A cam on the shaft of a 690 V isolator pushes each contact bridge open through a sliding follower. Design that follower: three to a switch, 30,000 a year.

Distances are from the shaft's axis. The cam is 12 mm thick. Its full radius is 11.5 mm and its flats lie at 6.7 mm. The follower slides in a housing slot, 4.4 mm wide at its floor and 16 mm high, that runs out to 28.2 mm. The brass bridge lies across the slot. It is 23 mm long, 11 mm high and 2 mm thick, with a 2.8 mm hole in its middle. Its inner face is at 19.5 mm when open and 16.1 mm when closed, and both its ends must be free to land.

A coil spring, 3 mm inside, presses on the bridge's outer face and seats at 29 mm. If a contact welds, the follower carries an estimated 660 N. Air in the workshop is damp.

The follower has to push the bridge hard one way, yet leave it free to settle the other way. A 2.6 mm peg passes through the bridge's 2.8 mm hole, so the bridge can tilt until both ends land. The peg is 7 mm long and also centres the spring.

The bridge rests on a shoulder 8 mm behind the nose, which puts it at 19.5 mm when the cam's full radius is under the nose. A welded contact loads that shoulder with 660 / (4 x 11 - 6) = 17 MPa.

Above and below the bridge two arms, 2.2 mm thick, run on along the slot. They make the guided length 16.5 mm and stop 0.2 mm short of the slot's end when open. The body is 4 mm wide with a fully rounded nose.

It is moulded in flame-retardant glass-filled PBT, which takes up little water, so the play of at least 0.2 mm on each side lasts in damp air. The mould parts through nose and peg, which leaves no undercut.

The model, in CadQuery:

```python
"""Follower. A fork with a peg for bridge and spring. The origin is the tip of the nose."""

import cadquery as cq

PLAY = 0.2
WALL = 2
LAYER = 18
CAM_R = 11.5
STROKE = 3.4
CONTACT_X, CONTACT_T, CONTACT_H = 12.5, 2, LAYER - WALL - PLAY
TIP_H = 0.8
BRIDGE_W = 11
BRIDGE_HOLE = 2.8
BRIDGE_X = CONTACT_X + CONTACT_T + 2 * TIP_H + STROKE
FOLLOWER_T, FOLLOWER_H, FOLLOWER_L, PEG_L = 4, CONTACT_H - PLAY, 16.5, 7

seat = BRIDGE_X - CAM_R

body = (
    cq.Workplane("XY")
    .moveTo(FOLLOWER_T / 2, -FOLLOWER_T / 2)
    .lineTo(FOLLOWER_L, -FOLLOWER_T / 2)
    .lineTo(FOLLOWER_L, FOLLOWER_T / 2)
    .lineTo(FOLLOWER_T / 2, FOLLOWER_T / 2)
    .threePointArc((0, 0), (FOLLOWER_T / 2, -FOLLOWER_T / 2))
    .close()
    .extrude(FOLLOWER_H / 2, both=True)
)
slot = (
    cq.Workplane("XZ")
    .moveTo((seat + FOLLOWER_L) / 2, 0)
    .rect(FOLLOWER_L - seat, BRIDGE_W + 2 * 0.1)
    .extrude(FOLLOWER_T, both=True)
)
peg = cq.Workplane("YZ").workplane(offset=seat).circle(BRIDGE_HOLE / 2 - 0.1).extrude(PEG_L)

result = body.cut(slot).union(peg)
```
